A drone's battery, 136 mm wide and 64 mm deep, needs a handle that pulls it off its connector with up to 30 N and, folded flat to either side, locks it in its tray. Taking the pivot line as datum, 4.7 mm above the pack's top, the pack has ears from 59 to 64 mm either side of centre for 3 mm pins that end at 67.5 mm; the tray has fixed 4 mm pegs on the same line, from 69.6 mm out to its walls at 78 mm. Spring catches on the pack, 12 to 28 mm from centre, stand 19.8 mm from the pivot line and close over anything 2.5 mm above it, with noses reaching to 21.2 mm. Gloved hands use it daily, and 200 are made a year.

The pack drops in with the handle upright and must be held once it is folded. Each hub therefore ends in a 4.5 mm socket that is open on the side away from the bar. Upright, the opening faces down and passes the peg. Folded, it faces sideways and the pack can't rise off the peg.

The hubs are 9 mm across and end at 73 mm, so 3.4 mm of each peg is engaged. Separate 3.25 mm bores take the pins, with 1.2 mm of wall between.

The bar is 6.5 x 5 mm and reaches 27 mm from the pivot. Its inner edge lies at 20.5 mm, under the catches' noses. At 30 N in the middle, with no help from the arms, it sees 30 x 129 / 4 / 35 = 28 MPa, which PA12 bears. Small feet on both faces reach 4.7 mm from the pivot line and rest on the pack either way.

Powder printing forms the crossed openings without slides.

The model, in CadQuery:

```python
"""Battery handle. A bail. Its hubs end in sockets that are open away from the bar: upright they pass the tray's pegs, folded either way they hold them.."""

import cadquery as cq

SIDES = (1, -1)  # right, left
PACK = (136, 64, 35)
PIVOT_Z = PACK[2] + 4.7
EAR_X = (59, 64)
HANDLE_REACH = 27
HANDLE_BAR = (6.5, 5)
HANDLE_HUB = 9
PEG_D = 4


def rod(d, x0, x1):
    return cq.Workplane("YZ", origin=(x0, 0, 0)).circle(d / 2).extrude(x1 - x0)


inner, outer = EAR_X[1] + 0.3, PACK[0] / 2

opening = (
    cq.Workplane("XY")
    .box(2 * inner, 2 * (HANDLE_REACH - HANDLE_BAR[0]), 6)
    .edges("|Z")
    .fillet(4)
)
handle = (
    cq.Workplane("XY")
    .center(0, HANDLE_REACH / 2)
    .box(2 * outer, HANDLE_REACH, HANDLE_BAR[1])
    .edges("|Z")
    .fillet(1)
    .cut(opening)
)
handle = handle.union(
    cq.Workplane("XY")
    .pushPoints([(side * 33, HANDLE_REACH - 3) for side in SIDES])
    .box(6, 4, 2 * (PIVOT_Z - PACK[2]))
)

for side in SIDES:
    handle = (
        handle.union(rod(HANDLE_HUB, side * inner, side * 73))
        .cut(rod(3.25, side * 63, side * 68))
        .cut(rod(PEG_D + 0.5, side * 69.2, side * 74))
        .cut(cq.Workplane("XY", origin=(side * 71.6, -3, 0)).box(4.8, 6, PEG_D + 0.48))
    )

result = handle
```
